For the right knee drive of an indoor exoskeleton, 100 covers a year are needed to shut in the upper part of a circuit board and hold the leg's main cable, which is already plugged in when the cover goes on. In mm from the knee axis on the drive's outer plate, x forward and y up along the drive: M3 threads lie at (86, 91), (86, 166) and (47.5, 167), the 44 × 94 board is centred at (58, 95), and the motor's cover begins at y = 181. The thigh's line leans 6 degrees back from y; along it the 6.4 mm cable rises 31 in front of the axis and 17.5 off the plate, and a separate lower cover ends 69.6 up.

The plugged cable decides the shape. It rises into a barrel, 24 mm across with a 2 mm wall, that is open toward the plate, so the cover drops over the cable without unplugging it. A half-round hood reaches 8 mm below the barrel; the cable is tied to it and can't pull on its plug.

Barrel, hood and shell would need slides in a mould, which 100 a year don't repay. Sintered PA12 makes them in one piece.

The shell is 1.8 mm thick and stands 12 mm off the plate. Three 9 mm posts carry the screws down to the metal. The lower edge follows a line 70 mm up the thigh, which leaves a 0.4 mm seam to the lower cover. The shell stops at y = 176, below the motor's cover, and the barrel passes behind that. The outer face has a panel sunk by 0.5 mm.

The model, in FreeCAD:

```python
"""Knee side cover right. Origin on the knee axis in the drive's middle plane: x forward, y up along the drive, z outward; the outer plate's face is at z = 22."""

import FreeCAD as App
import Part
from FreeCAD import Vector
from math import acos, atan2, copysign, cos, hypot, radians, sin, tan

KNEE_LEAN = 6
KNEE_RISE = 74  # the knee's cartridge sits this much further from its joint than the hip's
HALF = 17
PLATE = 5
FACE = HALF + PLATE
FRAME_BACK = 98
SIDE_COVER_Z, WALL, SEAM = 34, 1.8, 0.4
KNEE_COVER_SCREWS = [(86, 91), (86, 166), (47.5, 167)]
BARREL_X, BARREL_D, BARREL_Z, BARREL_Y = 31, 24, 39.5, (70, 186)
LEG_CABLE = 6.4  # sleeved bundle
CLEAR = 3.4
Y = Vector(0, 1, 0)
Z = Vector(0, 0, 1)


def corner(before, at, after):
    """A rounded corner: where its arc starts, its middle and its end."""
    p, r = Vector(at[0], at[1], 0), at[2] if len(at) > 2 else 0
    if not r:
        return p, p, p
    a = (p - Vector(before[0], before[1], 0)).normalize()
    b = (Vector(after[0], after[1], 0) - p).normalize()
    turn = atan2(a.cross(b).z, a.dot(b))
    reach = r * tan(abs(turn) / 2)
    middle = p + (b - a).normalize() * (r / cos(turn / 2) - r)
    return p - a * reach, middle, p + b * reach


def face_of(arcs):
    edges = []
    for (start, middle, end), following in zip(arcs, arcs[1:] + arcs[:1]):
        if (end - start).Length > 1e-6:
            edges.append(Part.Arc(start, middle, end).toShape())
        if (following[0] - end).Length > 1e-6:
            edges.append(Part.LineSegment(end, following[0]).toShape())
    return Part.Face(Part.Wire(edges))


def outline(*corners):
    """A face through corners (x, y) or (x, y, radius)."""
    return face_of([corner(corners[k - 1], c, corners[(k + 1) % len(corners)]) for k, c in enumerate(corners)])


def hull(*circles):
    """A face drawn anticlockwise round circles (x, y, radius); a negative radius is a hollow, 0 a corner."""
    def leaves(a, b):
        return atan2(b[1] - a[1], b[0] - a[0]) - acos((a[2] - b[2]) / hypot(b[0] - a[0], b[1] - a[1]))

    arcs = []
    for k, c in enumerate(circles):
        start, end = leaves(circles[k - 1], c), leaves(c, circles[(k + 1) % len(circles)])
        sweep_angle = (end - start) % copysign(radians(360), c[2])
        arcs.append([Vector(c[0] + c[2] * cos(start + f * sweep_angle), c[1] + c[2] * sin(start + f * sweep_angle), 0) for f in (0, 0.5, 1)])
    return face_of(arcs)


def rect(x0, x1, y0, y1, r=0):
    return outline((x0, y0, r), (x1, y0, r), (x1, y1, r), (x0, y1, r))


def pad(face, z0, z1):
    return face.translated(Vector(0, 0, z0)).extrude(Vector(0, 0, z1 - z0))


def thigh(shape):
    """Leans a shape with the thigh."""
    return shape.rotated(Vector(0, 0, 0), Z, KNEE_LEAN)


def barrel(*profile):
    """Revolves corners (radius, y) about the barrel's axis."""
    solid = outline(*profile).revolve(Vector(0, 0, 0), Y, 360)
    return thigh(solid.translated(Vector(BARREL_X, 0, BARREL_Z)))


KNEE_COVER = [(0, 0, 24.8), (FRAME_BACK - 14, KNEE_RISE - 26, 13), (FRAME_BACK - 10, KNEE_RISE + 93, 9), (7, KNEE_RISE + 93, 9), (-19, 57, -24)]


def crowned(circles, inset, z0, top):
    """A cover's body: upright walls and a bevelled crown."""
    def section(more, z):
        return hull(*((x, y, r - inset - more) for x, y, r in circles)).OuterWire.translated(Vector(0, 0, z))

    return Part.makeLoft([section(0, z0), section(0, top - 3), section(3, top)], True, True)


def make_knee_side_cover_right():
    (start, end), r, cable = BARREL_Y, BARREL_D / 2, LEG_CABLE / 2 + 0.2
    cover = crowned(KNEE_COVER, 0, FACE, SIDE_COVER_Z)

    # barrel in which the leg cable ends; it is open underneath, so that it goes on over the plugged cable, which is tied to its hood
    cover = cover.fuse(barrel((0, start - 8), (cable + 1.6, start - 8), (cable + 1.6, start), (7, start), (r, start + 12, 6), (r, end, 4), (0, end)))
    cover = cover.cut(barrel((0, start - 8), (cable, start - 8), (cable, start + 2), (r - 2, start + 14), (r - 2, end - 2, 2), (0, end - 2)))
    cover = cover.cut(thigh(pad(rect(BARREL_X - r, BARREL_X + r, start - 9, start), SIDE_COVER_Z, BARREL_Z)))
    cover = cover.cut(thigh(pad(rect(BARREL_X - cable - 0.1, BARREL_X + cable + 0.1, start - SEAM, start + 16), FACE, BARREL_Z)))
    cover = cover.cut(thigh(pad(rect(BARREL_X + 3 - r, BARREL_X + r - 3, start + 15, start + 50, 3), FACE, BARREL_Z)))

    cover = cover.cut(crowned(KNEE_COVER, WALL, FACE - 1, SIDE_COVER_Z - WALL))

    for x, y in KNEE_COVER_SCREWS:
        cover = cover.fuse(Part.makeCylinder(4.5, SIDE_COVER_Z - 1 - FACE, Vector(x, y, FACE)))
    for x, y in KNEE_COVER_SCREWS:
        cover = cover.cut(Part.makeCylinder(CLEAR / 2, SIDE_COVER_Z - FACE, Vector(x, y, FACE)))
        cover = cover.cut(Part.makeCylinder(6.3 / 2, 4, Vector(x, y, SIDE_COVER_Z - 4)))

    cover = cover.cut(pad(outline((40, 82, 6), (80, 86, 6), (80, 160, 6), (32, 160, 6)), SIDE_COVER_Z - 0.5, SIDE_COVER_Z))  # inset panel

    cover = cover.cut(thigh(pad(rect(-40, 120, -40, BARREL_Y[0]), FACE, SIDE_COVER_Z + 1)))
    return cover.removeSplitter()


result = make_knee_side_cover_right()
Part.show(result)
```
